- Closes one side of an aircraft's eight-sided hub and lets a battery's two leads in.
- Datum: the hub's axis, with x out through the panel's middle; heights count from the middle between the arm tubes.
- It mounts on two blocks. Their faces are square to lines at ±22.5°, 441 mm from the axis, and 80 mm wide. Each offers M4 threads 34 mm from its middle on the panel's side, at heights +52 and −45.
- From the middle of each block come a 60 mm tube at +41 and a 50 mm tube at −41, already bonded in. The next panel takes the other half of the block.
- Plates lie above and below, at +76 and −71. Their rims are 432 mm out along the panel's middle and 450 mm out over the blocks; stay inside them.
- Two 14 mm leads enter at y = −38 and −72, height +16, in grommets for 20 mm holes.
- Rain and rotor wash; no flight loads.
- 160 a year.

The panel has to reach two faces that stand 45° to each other, and go on after the tubes are in place. A strip of 2 mm 5052, laser-cut and bent 22.5° at each end, does both. This alloy bends well and stands rain once anodised.

- **Wings:** about 40 mm long, they lie flat on the blocks and stop 0.5 mm short of the arm's middle, where the next panel begins.
- **Tubes:** each wing has half-round cut-outs, 1 mm clear of the tubes, so the panel comes straight in from outside.
- **Height:** 146 mm leaves 0.5 mm at each plate. Silicone closes these gaps.
- **Screws:** four 4.5 mm holes.
- **Leads:** two 20 mm holes for the grommets, which keep the leads off the cut edge.

The flat's outer face is 425 mm from the axis, 7 mm inside the plates' rims.

The model, in CadQuery:

```python
"""Power panel."""

import math
import cadquery as cq


def sin(degrees):
    return math.sin(math.radians(degrees))


def cos(degrees):
    return math.cos(math.radians(degrees))


CLEAR = {3: 3.4, 4: 4.5, 5: 5.5, 6: 6.6, 8: 9}  # ISO 273 medium
ARM_COUNT = 8
ARM_STEP = 360 / ARM_COUNT
UPPER_D, UPPER_Z = 60, 41
LOWER_D, LOWER_Z = 50, -41
TUBES = [(UPPER_D, UPPER_Z), (LOWER_D, LOWER_Z)]
ROOT_R = 396
ROOT_L = 90
ROOT_TOP, ROOT_BOTTOM = 76, -71
PANEL_T, PANEL_FLAT, PANEL_BEND_R, PANEL_GAP = 2, 423, 2, 0.5  # a bead of silicone closes the gaps; it is left out
PANEL_SCREWS = [(34, 52), (34, -45)]  # beside the tubes, where a key reaches them
GROMMET_HOLE = 20
INLET_Y, INLET_Z = (-38, -72), 16


def around(angles, points):
    """Those points, repeated at each angle about the hub's axis."""
    return [(x * cos(a) - y * sin(a), x * sin(a) + y * cos(a)) for a in angles for x, y in points]


def panel_line(depth):
    """The sheet at that depth from its inner face, seen from above."""
    half, front, flat = ARM_STEP / 2, ROOT_R + ROOT_L / 2 + depth, PANEL_FLAT + depth
    left = [(flat, (front - flat * cos(half)) / sin(half)), *around([half], [(front, -PANEL_GAP)])]
    return [(x, -y) for x, y in left[::-1]] + left


def panel(holes=()):
    """A wall from one arm's middle to the next; x points out of the hub."""
    wall = (
        cq.Workplane("XY", origin=(0, 0, ROOT_BOTTOM + PANEL_GAP))
        .polyline(panel_line(0) + panel_line(PANEL_T)[::-1])
        .close()
        .extrude(ROOT_TOP - ROOT_BOTTOM - 2 * PANEL_GAP)
    )
    # the inside of the bends, then the outside
    wall = wall.edges("|Z and >>X[-2]").fillet(PANEL_BEND_R)
    wall = wall.edges("|Z and >X").fillet(PANEL_BEND_R + PANEL_T)

    for side in (1, -1):
        openings = cq.Workplane("YZ", origin=(ROOT_R + ROOT_L / 2, 0, 0))
        for d, z in TUBES:
            openings = openings.moveTo(0, z).circle((d + 4 * PANEL_GAP) / 2)
        openings = (
            openings.pushPoints([(-side * y, z) for y, z in PANEL_SCREWS])
            .circle(CLEAR[4] / 2)
            .extrude(2 * PANEL_T, both=True)
        )
        wall = wall.cut(openings.rotate((0, 0, 0), (0, 0, 1), side * ARM_STEP / 2))

    for d, y, z in holes:
        wall = wall.cut(
            cq.Workplane("YZ", origin=(PANEL_FLAT, y, z)).circle(d / 2).extrude(2 * PANEL_T, both=True)
        )
    return wall


def make_power_panel():
    return panel([(GROMMET_HOLE, y, INLET_Z) for y in INLET_Y])


result = make_power_panel()
```
